The cross that holds the suction cups on our glass handler turns by hand, ±90°, on a horizontal shaft. The datum is the rear face of the fixed hub. A bearing 6005 (25 × 47 × 12) sits in the hub from 0 to 12 mm, and a 6008 (40 × 68 × 15) from 85 to 100 mm. Shoulders in the hub hold both outer rings.

The cross has a 10 mm plate, from 108 to 118 mm, with a 48.2 mm bore and four M8 threads on a 66 mm circle. On its front face, spokes begin 46 mm from the axis. Two 8 mm vacuum tubes must pass through the shaft's centre and twist with it.

The pane hangs 2.45 kN at 228 mm. Damp site air. We build 60 a year.

Two tubes side by side need 16 mm, so the shaft gets an 18 mm bore. That leaves little wall at the rear, and I choose quenched and tempered 42CrMo4, turned from bar with ground journals. Bare, it would rust in the damp, so all but the journals is zinc-plated.

The front bearing carries 6.3 kN and the rear one 3.8 kN. The highest bending stress is just behind the front bearing, where the shaft is 30 mm across: 3.8 kN × 78 mm = 300 N m makes 130 MPa. Under the front bearing, at 40 mm, it is about 55 MPa.

A flange of 84 mm lies on the front of the cross's plate, inside the spokes, with four 9 mm holes for its screws. Behind it a 48 mm land centres the plate and stops against the front bearing. At the rear end, an M25×1.5 thread takes a slotted nut that clamps the inner ring of the 6005 against its shoulder.

CAD program (FreeCAD, mm):

```python
"""Hub shaft."""

import FreeCAD as App
import Part
from FreeCAD import Vector
from math import cos, radians, sin

PLATE_T = 10
SHOULDER_D = 30
BEARING_6005 = (25, 47, 12)
FLANGE_D = 84
FLANGE_PCD = 66
NUT_KMK5 = (25, 38, 9)
RELIEF_W = 3
RELIEF_DEPTH = 1.1
HUB_Y = (-20, 80)
BEARING_6008 = (40, 68, 15)
RING_Y = 82
INDEX_RING = (190, 86, 6)
SHAFT_LAND_D, SHAFT_BORE = 48, 18


def polar(r, angle):
    return r * cos(radians(angle)), r * sin(radians(angle))


SHAFT_HOLES = [polar(FLANGE_PCD / 2, 90 * k) for k in range(4)]
CROSS_PLATE_Y = RING_Y + INDEX_RING[2]
SPOKE_Y = CROSS_PLATE_Y + PLATE_T


def half_section(outside, inside, start=0, c=0.5):
    """Half the section of a turned piece along z, from steps (diameter, length); c breaks its outer edges."""

    def side(steps, sign):
        points, z = [], start
        for k, (d, length) in enumerate(steps):
            r = d / 2
            first = k == 0 or sign * (d - steps[k - 1][0]) > 4 * c
            last = k == len(steps) - 1 or sign * (d - steps[k + 1][0]) > 4 * c
            points += [(r - sign * c, z), (r, z + c)] if first else [(r, z)]
            z += length
            points += [(r, z - c), (r - sign * c, z)] if last else [(r, z)]
        return points

    points = [Vector(x, 0, z) for x, z in side(outside, 1) + side(inside, -1)[::-1]]
    return Part.Face(Part.makePolygon(points + points[:1]))


def make_hub_shaft():
    """Hollow: both vacuum tubes pass through it, and twist with the cross.

    z points forward, and its origin is 20 mm in front of the hub's rear face.
    """
    thread, rear, front = NUT_KMK5[2] + 1, BEARING_6005, BEARING_6008  # M25x1.5
    steps = [(NUT_KMK5[0], thread), (NUT_KMK5[0] - 2 * RELIEF_DEPTH, RELIEF_W), (rear[0], rear[2] - 2),
             (SHOULDER_D, HUB_Y[1] - HUB_Y[0] - rear[2] - front[2] - 1), (front[0], front[2] + 1),
             (SHAFT_LAND_D, SPOKE_Y - HUB_Y[1]), (FLANGE_D, PLATE_T)]
    length = sum(step[1] for step in steps)
    section = half_section(steps, [(SHAFT_BORE, length)], start=SPOKE_Y + PLATE_T - length, c=0.6)
    shaft = section.revolve(Vector(0, 0, 0), Vector(0, 0, 1), 360)
    holes = [Part.makeCylinder(9 / 2, PLATE_T + 2, Vector(x, y, SPOKE_Y - 1)) for x, y in SHAFT_HOLES]
    return shaft.cut(holes)


result = make_hub_shaft()
Part.show(result)
```
